All six drives of a floor-cleaning robot use the same first reduction after the motor. Please design that gear. Heights are from the gearcase's underside.

- It turns on a fixed 2 mm steel pin, between thrust pads at 2.6 and 13.0 mm.
- Input: nylon motor pinions, module 0.5, shift +0.3, at heights 4.6 to 8.8. They have 12 teeth at 15.0 mm centres, or 18 at 16.5.
- Output: nylon wheels, module 0.6, shift -0.3, at heights 8.8 to 12.8. They have 52 teeth at 19.2 mm centres, or 40 at 15.6.
- Below the 52-tooth wheel, on its axis, is a pinion 11.5 mm across; below the 40-tooth one, a 5 mm hub. Clear both.
- In the roller's gearcase a bearing seat 25 mm across, centred 22.6 mm from the gear's axis, rises to 5.0 mm. Pass over it.

A stalled drive puts 0.08 N m through it. Top speed is 3,750 rpm. We need 1.2 million a year.

The centre distances settle the teeth: 48 of module 0.5 for the input and 12 of module 0.6 for the output. Moulding both as one piece keeps them on one axis. The 12-tooth pinion is shifted +0.3 against undercut, which suits its mates' -0.3.

The wheel is 24.6 mm across. That leaves 1.1 mm to the neighbouring pinion and 0.8 mm to the hub. Its 3 mm face lies within the motor pinion's length. It ends at 5.3 mm, 0.3 mm above the roller's bearing seat, of which 0.1 mm is left when the gear lies on its lower pad. A 2 mm web and a 1.8 mm rim keep the sections even, so it shrinks round.

A 5 mm hub carries the 2.1 mm bore down to 2.8 mm. The gear so sits on 10 mm of pin and doesn't tilt, with 0.4 mm of end play.

In a stall the pinion's teeth take 0.08 N m / 3.6 mm = 22 N, about 31 MPa at a form factor of 0.3. Acetal carries that, and it runs well against nylon.

CAD program (CadQuery, mm):

```python
"""First gear."""

import math
import cadquery as cq

THIN = 2
SHIFT = 0.3
FIRST_WHEEL, FIRST_PINION = (0.5, 48, -SHIFT), (0.6, 12, SHIFT)
LOWER_MESH, UPPER_MESH = (2.8, 8.3), (8.8, 12.8)
PIN_D = 2


def polar(r, angle):
    return (r * math.cos(math.radians(angle)), r * math.sin(math.radians(angle)))


def tip_radius(gear):
    module, teeth, shift = gear
    return module * (teeth / 2 + 0.9 + shift)


def root_radius(gear):
    module, teeth, shift = gear
    return module * (teeth / 2 - 1.2 + shift)


def toothed(gear, z):
    """Involute outline with a tooth on +x, thinned by a tenth of the module for backlash."""
    module, teeth, shift = gear
    pressure = math.radians(20)
    base, tip, root = module * teeth / 2 * math.cos(pressure), tip_radius(gear), root_radius(gear)

    def half(r):
        roll = math.acos(min(1, base / r))
        return math.degrees((math.pi / 2 + 2 * shift * math.tan(pressure) - 0.1) / teeth + math.tan(pressure) - pressure - math.tan(roll) + roll)

    foot = base if base > root + 0.1 else root
    middle = (foot + tip) / 2
    outline = cq.Workplane("XY", origin=(0, 0, z)).moveTo(*polar(foot, -half(foot)))
    for k in range(teeth):
        a = 360 * k / teeth
        following = a + 360 / teeth
        outline = (
            outline.threePointArc(polar(middle, a - half(middle)), polar(tip, a - half(tip)))
            .lineTo(*polar(tip, a + half(tip)))
            .threePointArc(polar(middle, a + half(middle)), polar(foot, a + half(foot)))
        )
        if foot > root:
            outline = outline.lineTo(*polar(root, a + half(foot)))
        outline = outline.lineTo(*polar(root, following - half(foot)))
        if foot > root and k < teeth - 1:
            outline = outline.lineTo(*polar(foot, following - half(foot)))
    return outline.close()


def gear_disc(gear, z0, z1):
    """A toothed rim from z0 up to z1 on a 2 mm web, which lies on the z1 side."""
    recess = cq.Workplane("XY", origin=(0, 0, z0)).circle(root_radius(gear) - 1.8).extrude(z1 - z0 - THIN)
    return toothed(gear, z0).extrude(z1 - z0).cut(recess)


hub = cq.Workplane("XY", origin=(0, 0, LOWER_MESH[0])).circle(5 / 2).extrude(LOWER_MESH[1] - LOWER_MESH[0])
pinion = toothed(FIRST_PINION, LOWER_MESH[1]).extrude(UPPER_MESH[1] - LOWER_MESH[1])
bore = (
    cq.Workplane("XY", origin=(0, 0, LOWER_MESH[0]))
    .circle((PIN_D + 0.1) / 2)
    .extrude(UPPER_MESH[1] - LOWER_MESH[0])
)

result = (
    gear_disc(FIRST_WHEEL, LOWER_MESH[1] - 3, LOWER_MESH[1])
    .union(hub)
    .union(pinion)
    .cut(bore)
)
```
